Oil washed off gearboxes floats on our washer's tank. We lift it out with a slowly turning upright disc that dips through the surface and is wiped on both faces above it. The disc is yours.

Take the shaft's axis as datum. The solution stands 108 mm below it when cold and 100 mm when hot. Soft rubber wipers press on both faces from about 95 mm radius outward. The disc passes the tank's deck, 46 to 50 mm below the axis, through a slot 300 mm long and 14 mm wide. Above the deck a hood leaves 163 mm of radius. The shaft is 10 mm thick and passes through the disc; a hub of 30 mm outside diameter is joined to the rear face. The gear motor gives 7 rpm and 3 N m.

The disc is by turns in alkaline solution at up to 80 °C and in damp air. One per machine, 150 machines a year.

What counts here is two smooth, flat faces that reach deep enough at either level. At 300 mm diameter the disc dips 150 − 100 = 50 mm into hot solution and 42 mm into cold. The wipers begin at 95 mm radius, so they cover everything that gets wet.

The size also fits its surroundings. The hood clears the edge by 13 mm. At the deck the disc is at most 286 mm wide, which leaves 7 mm at each end of the slot.

Sheet of 2 mm leaves 6 mm on either side in the slot. The faces have no holes or ribs in the wiped band, as an edge there would cut the rubber and carry oil past it. The only opening is a 12 mm bore, which clears the 10 mm shaft and lies well inside the 30 mm hub.

A laser-cut blank of stainless 304 needs no forming. Mild steel would rust in the damp air, and the rough surface would wear the wipers.

The part in CadQuery (millimetres):

```python
"""Skimmer disc."""

import cadquery as cq

DISC_D, DISC_T = 300, 2
DISC_HUB = (30, 18, 10)

outside = DISC_D
bore = DISC_HUB[2] + 2
length = DISC_T

result = cq.Workplane("XY").circle(outside / 2).circle(bore / 2).extrude(length)
```
